Inside each watertight housing an equipment rack hangs on three rods. A level is needed between the batteries below and the electronics above, the same in both housings. Coordinates are from the housing's axis, x through one rod.

- Pass a 205 mm bore.
- Rods: 10 mm hexagons above and below, joined by M5 studs, at radius 88 and 0, 120 and 240 degrees.
- Battery leads: grommets for 20 mm holes in 3 mm sheet, at (66, ±31).
- Leak probe lead: a grommet for a 12 mm hole at (-72, -10).
- Gyro, 270 g: M3 screws on 99 x 46 mm centred at (-8, -32). Modem, 150 g: 99 x 32 mm centred at (-8, 27). Their M3 x 6 screws pass 3 mm flanges and mustn't stick out below.
- Drying canister: one M3 screw at (10, 72).
- A foam pad underneath presses on the batteries.
- Dry air; four a year.

The grommets are made for 3 mm sheet, and that thickness suits everything else. A 6 mm screw through a 3 mm flange uses all of the deck's thread, six turns of M3, and ends flush underneath. No nuts are needed above the batteries.

I make it a plain 5052-H32 disc, 200 mm across, which leaves 2.5 mm all round in the 205 mm bore. A laser cuts the outline, the three 5.5 mm rod holes, two 20 mm lead holes and the 12 mm probe hole. The nine M3 threads are then drilled and tapped in a jig.

The rods clamp the disc between their hexagons, so the batteries' weight goes from rod to rod and doesn't bend it. About 9 mm of metal stays outside each rod hole. Because both housings get the same disc, the one without gyro and modem simply has eight unused threads.

The model, in CadQuery:

```python
"""Rack deck."""

import math
import cadquery as cq

CLEAR = {3: 3.4, 4: 4.5, 5: 5.5}
SHEET = 3
ROD_R = 88
ROD_SPOTS = [(ROD_R * math.cos(math.radians(a)), ROD_R * math.sin(math.radians(a))) for a in (0, 120, 240)]
PACK_W = 62
DECK_D = 200
LEAD_HOLES, LEAD_HOLE_D, PROBE_HOLE_D = [(66, -PACK_W / 2), (66, PACK_W / 2)], 20, 12
PROBE_AT = (-72, -10)
DRYER_AT = (10, 72)
GYRO_AT = (-8, -32)
GYRO_HOLES = (99, 46)
MODEM_AT = (-8, 27)
MODEM_HOLES = (99, 32)


def square(pitch_x, pitch_y):
    return [(x * pitch_x / 2, y * pitch_y / 2) for x, y in ((-1, -1), (1, -1), (1, 1), (-1, 1))]


GYRO_SCREWS = [(GYRO_AT[0] + x, GYRO_AT[1] + y) for x, y in square(*GYRO_HOLES)]
MODEM_FEET = [(MODEM_AT[0] + x, MODEM_AT[1] + y) for x, y in square(*MODEM_HOLES)]
DECK_TAPS = [*GYRO_SCREWS, *MODEM_FEET, DRYER_AT]

deck = (
    cq.Workplane("XY")
    .circle(DECK_D / 2)
    .extrude(SHEET)
    .faces(">Z")
    .workplane(origin=(0, 0, SHEET))
    .pushPoints(ROD_SPOTS)
    .hole(CLEAR[5])
    .pushPoints(LEAD_HOLES)
    .hole(LEAD_HOLE_D)
    .pushPoints([PROBE_AT])
    .hole(PROBE_HOLE_D)
    .pushPoints(DECK_TAPS)
    .hole(3)
)

result = deck
```
